A small safety scanner looks out between a driverless forklift's forks. Design what holds it.

- Datum: the front face of the carriage's lower cross bar. With the forks down, that face reaches from 96 to 176 mm above the floor.
- Scanner: 0.67 kg, body 110 long × 106 wide. It must stand level at 86 above the floor, to scan at 145.
- Its two feet are 4 thick with 6.6 mm holes, 80 in front of the datum and 61 either side of centre. The body reaches from 15 to 125 in front.
- With the forks at their narrowest, 180 mm of width are free. Pallets stop 255 in front.
- The carriage shakes over floor joints, and the scan plane must not nod.
- One per truck, 100 a year.

The scanner's seat is below the bar's lower edge, so the support must drop from the bar's face and turn forward. One sheet with a single bend does that: S235, laser-cut, bent and welded to the bar.

The sheet is 6 thick. The scanner weighs only 6.6 N, but 6 mm gives an M6 thread one diameter of engagement, so the feet screw straight in with no nuts underneath. It also keeps the seat from nodding.

It is 150 wide, enough for feet 122 apart and clear of the forks. The level part reaches 135 forward, 10 past the scanner's front, so the sheet meets a knock first. The upright leg lies flat on the bar up to 166 above the floor, 70 mm of contact to weld. Its front is 6 off the datum, which leaves 9 to the scanner's back.

CAD program (CadQuery, mm):

```python
"""Fork scanner shelf.

The bar's front face, the brief's datum, is at x = -145, and forward is -x.
It is drawn with the forks raised, so each z is 450 more than the brief's height above the floor.
"""

import cadquery as cq

SIDES = (-1, 1)
LIFTED = 450  # the forks stand so far above their lowest place
REAR_SCANNER_FEET = 61
FORK_T = 40
FORK_FACE = -185
FORK_Z = 20 + LIFTED
FORK_SCANNER_AT, FORK_SCANNER_SHELF = (-225, 536), (150, 6)  # between the forks, it scans 145 over the floor when they are down
BAR_X = FORK_FACE + FORK_T
BAR_H = 80
CARRIER_Z = (FORK_Z + 76, FORK_Z + 76 + 331)

(x, z), (width, t) = FORK_SCANNER_AT, FORK_SCANNER_SHELF
part = (
    cq.Workplane("XZ")
    .moveTo(x - 55, z - t)
    .lineTo(BAR_X - 2 * t, z - t)
    .tangentArcPoint((2 * t, 2 * t))
    .lineTo(BAR_X, CARRIER_Z[0] + BAR_H - 10)
    .hLine(-t)
    .lineTo(BAR_X - t, z + t)
    .tangentArcPoint((-t, -t))
    .lineTo(x - 55, z)
    .close()
    .extrude(width / 2, both=True)
    .copyWorkplane(cq.Workplane("XY", origin=(x, 0, z)))
    .pushPoints([(0, s * REAR_SCANNER_FEET) for s in SIDES])
    .hole(6, t)
)

result = part
```
